Between a robot joint's housing and the link that turns on it there is a gap of 1.5 mm. Close it, so that grit and weld spatter don't reach the shaft seal behind it.

Take the housing's front face as z = 0, outward positive. The housing's bore is 131 and its face reaches out to 136. The seal lies in the bore from z = -1.7 inward. The link is also 136 across, and it turns at up to 120°/s, back and forth all shift. Its face is at z = 1.5 and only 133 across, since a rubber band lies round its rim, in a seat 1.5 deep that is open to the gap.

There is no grease here. The joint may warm up by 30 °C. Both shoulder joints of each arm need one: 600 a year.

Acetal slides dry on painted or bare aluminium and doesn't score it, so the ring needs no fixing. It simply floats in the gap.

Its section is an angle. A collar 130.6 mm across drops 1.5 mm into the housing's bore and keeps the ring centred, and a lip 1.2 mm thick runs out to 136, flush with both neighbours. That leaves 0.3 mm to the link, so the ring is never clamped, and 0.2 mm to the seal. Grit and spatter finer than 0.3 mm can still get past the ring and reach the seal, so as drawn it misses the brief. The face toward the link must get a groove over the collar, 1.5 mm wide and 1 mm deep, with a ring of soft felt 2 mm high in it. The link squeezes the felt to 1.3 mm, which shuts the slit and keeps the lip against the housing.

The 0.4 mm of play in the bore is for heat. Acetal grows about 90 millionths per degree more than aluminium, which over 131 mm and 30 °C makes 0.35 mm.

It is turned from tube. The ring is only 3 mm thick at the collar, so solid bar would be nearly all waste, and 600 a year don't call for a mould.

The model, in FreeCAD:

```python
"""Shoulder slide ring."""

import FreeCAD as App
import Part
from FreeCAD import Vector

GAP = 1.5  # between a housing's front and the next link
SLIDE_PLAY = 0.4  # room for the slide ring to swell


class Joint:
    """One size of joint. z points to the output and starts at the housing's front; x points along the branch."""

    def __init__(self, barrel, ring):
        self.barrel, self.ring = barrel, ring
        self.neck = self.barrel - 2  # the branch's diameter


SHOULDER = Joint(barrel=138, ring=131)


def section(points):
    """Half the section of a round piece, as (radius, z)."""
    corners = [Vector(r, 0, z) for r, z in points]
    return Part.Face(Part.makePolygon(corners + corners[:1]))


def turned(points):
    return section(points).revolve(Vector(0, 0, 0), Vector(0, 0, 1), 360)


def slide_ring_section(j):
    r = (j.ring - SLIDE_PLAY) / 2
    return [(r - 3, -1.5), (r - 0.3, -1.5), (r, -1.2), (r, 0), (j.neck / 2, 0), (j.neck / 2, GAP - 0.3), (r - 3, GAP - 0.3)]


def make_slide_ring(j):
    """Floats between the housing and the next link, and closes the gap beside the band."""
    return turned(slide_ring_section(j))


result = make_slide_ring(SHOULDER)
Part.show(result)
```
